Two of these jaws, one turned over, swing from 3° past parallel to 90° open in an air gripper; 1,600 are needed a year. From the pivot, with the finger pointing forward, an 8 mm roller starts 10.5 mm inward and 14.5 behind, and moves 24 straight forward. It is 9.4 long and sits in a fork 9.6 wide, whose eyes have a 4.5 mm radius. At 207 N of pull the jaw must get at least 4.9 N m when parallel, after friction. The worst loads are 1,900 N from the roller and 715 N at the finger, 44.5 ahead. The jaw runs in a gap of 17.05 mm whose floor is 23 behind the pivot. Between the jaws a cover stands 20 ahead of the pivot, and the fork's throat lies 22 inward of it. The jaw's 5.97 mm pin must turn with it, and has slots 3 mm off the middle for that. Fingers take 1/4-20 screws at 34.5 and 54.5 and 3 mm dowels at 40.5 and 48.5. The same outer face takes one more 1/4-20 screw 11.5 behind the pivot and a 3 mm dowel 10.5 ahead of it.

The roller's path and the two end angles fix two points of the cam slot. I join them with an arc of 12 mm radius, which stands 15° off the roller's travel when closed. With the jaw parallel it gives a lever of 34.2 mm, so 207 N makes 7.1 N m before friction. The slot is 8.2 mm wide and open at its outer end, so the jaw can be pushed onto the roller.

16MnCr5 is milled from flat bar and case-hardened at the cam, with a tough core elsewhere. The cam sits in a 9 mm tongue that clears the fork by 0.3 on each side. Bosses of 11 mm are ground to 17 over both, for 0.05 of side play, and the bore is ground to 5.98.

The finger is 16 x 9 mm. At its root the worst load gives 715 × 30 / 216 = 99 MPa. The heel's 21.5 mm radius clears the floor by 1.5 and the fork's throat by 0.5. The inner side, 19 from the pivot, clears the cover by 1 when open. An M4 hole in the sloping flank takes a dog point screw that locks the pin.

CAD program (CadQuery, mm):

```python
"""Jaw."""

from math import cos, radians, sin, sqrt, tan
import cadquery as cq

FINGER_THREAD_D, FINGER_THREAD_DRILL = 6.35, 5.1  # 1/4-20 UNC
M4_D = 4
EDGE = 0.4  # broken edges
MOUTH = 0.3  # chamfer at the mouth of a hole
DRILL_POINT = 140
REAM_STOCK = 0.2
REAM_ROOM = 0.7
SIDES = (1, -1)
PIVOT_X, PIVOT_Y = 30.5, 82.5
JAW_HUB_T = 17
STROKE = 24
CAM_X, CAM_Y = 20, PIVOT_Y - 14.5  # piston retracted
ARM_R = 4.5
ROLLER_D = 8
CLOSED, OPEN = -3, 90  # degrees outward from parallel
JAW_T, JAW_L, JAW_OUTER, FINGER_T, HEEL_R = 16, 61, 8, 9, 21.5
JAW_CORNER_R, TIP_R = 1, 0.5
JAW_INNER, FLANK, FLANK_ANGLE, ROOT_R = 19, 13, 30, 6.5


def turned(v, angle):
    """The vector turned about Z."""
    a = radians(angle)
    return cq.Vector(v.x * cos(a) - v.y * sin(a), v.x * sin(a) + v.y * cos(a), 0)


FLANK_NORMAL = turned(cq.Vector(0, 1, 0), FLANK_ANGLE)
FINGER_Y, FINGER_PITCH, FINGER_DOWEL_PITCH, FINGER_DOWEL_D = 44.5, 20, 8, 3  # dowel holes H7
HEEL_HOLE_Y, ROOT_DOWEL_Y = -11.5, 10.5
HEEL_THREAD_DEPTH, HEEL_HOLE_DEPTH, ROOT_DOWEL_DEPTH = 7, 9, 6
TONGUE_T, TONGUE_R, RELIEF_R = 9, 0.5, ARM_R + 0.4
SLOT_W, SLOT_R, SLOT_RUN_IN, SLOT_RUN_OUT, LIP_R = ROLLER_D + 0.2, 12, 0.3, 8, 0.6
JAW_HUB_D = 11  # a ground thrust boss on each face, chamfered to lead it between the cheeks
LOCK_Z = 3  # off the middle: above it in the right jaw, and below it in the left, which lies turned over
PIN_SEAT = 5.98


def roller_in_jaw(travel, angle):
    """The roller's centre in the jaw's own plane."""
    return turned(cq.Vector(CAM_X - PIVOT_X, CAM_Y - PIVOT_Y + travel, 0), angle)


SLOT_CLOSED, SLOT_OPEN = roller_in_jaw(0, CLOSED), roller_in_jaw(STROKE, OPEN)
_chord = SLOT_CLOSED - SLOT_OPEN
SLOT_CENTRE = (SLOT_CLOSED + SLOT_OPEN) * 0.5 + turned(_chord.normalized(), 90) * sqrt(SLOT_R**2 - _chord.Length**2 / 4)
SLOT_WAY = turned((SLOT_CLOSED - SLOT_CENTRE).normalized(), 90)
SLOT_MOUTH = SLOT_CLOSED + SLOT_WAY * SLOT_RUN_OUT


def slot_point(reach):
    """The point of the slot's centre line at that distance from the pivot."""
    along = (reach**2 + SLOT_CENTRE.Length**2 - SLOT_R**2) / (2 * SLOT_CENTRE.Length)
    way = SLOT_CENTRE.normalized()
    return way * along + turned(way, -90) * sqrt(reach**2 - along**2)


SLOT_INNER = slot_point(PIVOT_X - CAM_X - SLOT_RUN_IN)
RELIEF_CENTRE = slot_point(PIVOT_X - CAM_X)


def blind_hole(y, d, depth, drill, drilled):
    """A tool for a chamfered hole in the outer face, with the drilled hole and its point below it."""
    point = drill / 2 / tan(radians(DRILL_POINT / 2))
    return (
        cq.Workplane("XY", origin=(JAW_OUTER, y, 0))
        .polyline([
            (0, 0),
            (0, d / 2 + MOUTH),
            (-MOUTH, d / 2),
            (-depth, d / 2),
            (-depth, drill / 2),
            (-drilled, drill / 2),
            (-drilled - point, 0),
        ])
        .close()
        .revolve(360, (0, 0, 0), (1, 0, 0))
    )


def jaw_plan():
    """The jaw's body: flat faces, and a heel that is an arc about the pivot."""
    finger = JAW_OUTER - FINGER_T
    flank = [(x, (FLANK - x * FLANK_NORMAL.x) / FLANK_NORMAL.y) for x in (finger, -JAW_INNER)]
    heel = [(x, -sqrt(HEEL_R**2 - x**2)) for x in (-JAW_INNER, JAW_OUTER)]
    tip = [(JAW_OUTER, JAW_L), (finger, JAW_L)]
    plan = (
        cq.Workplane("XY")
        .polyline([heel[1], *tip, *flank, heel[0]])
        .threePointArc((0, -HEEL_R), heel[1])
        .close()
        .extrude(JAW_T / 2, both=True)
    )
    for corner, r in zip(tip + flank + heel, (TIP_R, TIP_R, ROOT_R, JAW_CORNER_R, JAW_CORNER_R, JAW_CORNER_R)):
        plan = plan.edges(cq.selectors.NearestToPointSelector((*corner, 0))).fillet(r)
    return plan


def cam_slot():
    inner, closed = (SLOT_INNER - SLOT_CENTRE).normalized(), (SLOT_CLOSED - SLOT_CENTRE).normalized()
    middle = (inner + closed).normalized()
    half = SLOT_W / 2
    return (
        cq.Workplane("XY")
        .polyline([
            SLOT_CLOSED - closed * half,
            SLOT_MOUTH - closed * half,
            SLOT_MOUTH + closed * half,
            SLOT_CLOSED + closed * half,
        ])
        .threePointArc(SLOT_CENTRE + middle * (SLOT_R + half), SLOT_INNER + inner * half)
        .threePointArc(SLOT_INNER + turned(inner, -90) * half, SLOT_INNER - inner * half)
        .threePointArc(SLOT_CENTRE + middle * (SLOT_R - half), SLOT_CLOSED - closed * half)
        .close()
        .extrude(JAW_T, both=True)
    )


# The plan less the cam slot, whose lips are rounded to lead the roller in
jaw = jaw_plan().cut(cam_slot())
jaw = jaw.edges("|Z").sort(lambda e: (e.Center() - SLOT_MOUTH).Length)[:2].fillet(LIP_R)
jaw = jaw.faces("|Z").edges().chamfer(MOUTH)

# Tongue for the driver's fork
step = (
    cq.Workplane("XY", origin=(
        RELIEF_CENTRE.x + RELIEF_R - HEEL_R,
        RELIEF_CENTRE.y + RELIEF_R - HEEL_R,
        TONGUE_T / 2,
    ))
    .box(2 * HEEL_R, 2 * HEEL_R, JAW_T, centered=(True, True, False))
    .edges("|Z").fillet(RELIEF_R)
    .faces("<Z").edges().fillet(TONGUE_R)
)
jaw = jaw.cut(step).cut(step.mirror("XY"))

# Thrust bosses, pivot bore and lock screw
hub = (
    cq.Workplane("XY")
    .circle(JAW_HUB_D / 2)
    .extrude(JAW_HUB_T / 2, both=True)
    .edges("%CIRCLE").chamfer(EDGE)
)
jaw = jaw.union(hub)
for s in SIDES:
    face = cq.Plane(origin=(0, 0, s * JAW_HUB_T / 2), xDir=(1, 0, 0), normal=(0, 0, s))
    jaw = jaw.copyWorkplane(cq.Workplane(face)).cskHole(PIN_SEAT, PIN_SEAT + 2 * MOUTH, 90, JAW_HUB_T / 2)
flank_face = cq.Plane(origin=FLANK_NORMAL * FLANK + cq.Vector(0, 0, LOCK_Z), xDir=(0, 0, 1), normal=FLANK_NORMAL)
jaw = jaw.copyWorkplane(cq.Workplane(flank_face)).cskHole(M4_D, M4_D + 2 * MOUTH, 90, FLANK)

# Threads and dowel holes for the user's fingers
outer_face = cq.Workplane("YZ", origin=(JAW_OUTER, 0, 0))
jaw = (
    jaw.copyWorkplane(outer_face)
    .pushPoints([(FINGER_Y + s * FINGER_PITCH / 2, 0) for s in SIDES])
    .cskHole(FINGER_THREAD_D, FINGER_THREAD_D + 2 * MOUTH, 90)
    .copyWorkplane(outer_face)
    .pushPoints([(FINGER_Y + s * FINGER_DOWEL_PITCH / 2, 0) for s in SIDES])
    .cskHole(FINGER_DOWEL_D, FINGER_DOWEL_D + 2 * MOUTH, 90)
    .cut(blind_hole(HEEL_HOLE_Y, FINGER_THREAD_D, HEEL_THREAD_DEPTH, FINGER_THREAD_DRILL, HEEL_HOLE_DEPTH))
    .cut(blind_hole(ROOT_DOWEL_Y, FINGER_DOWEL_D, ROOT_DOWEL_DEPTH, FINGER_DOWEL_D - REAM_STOCK, ROOT_DOWEL_DEPTH + REAM_ROOM))
)

result = jaw
```
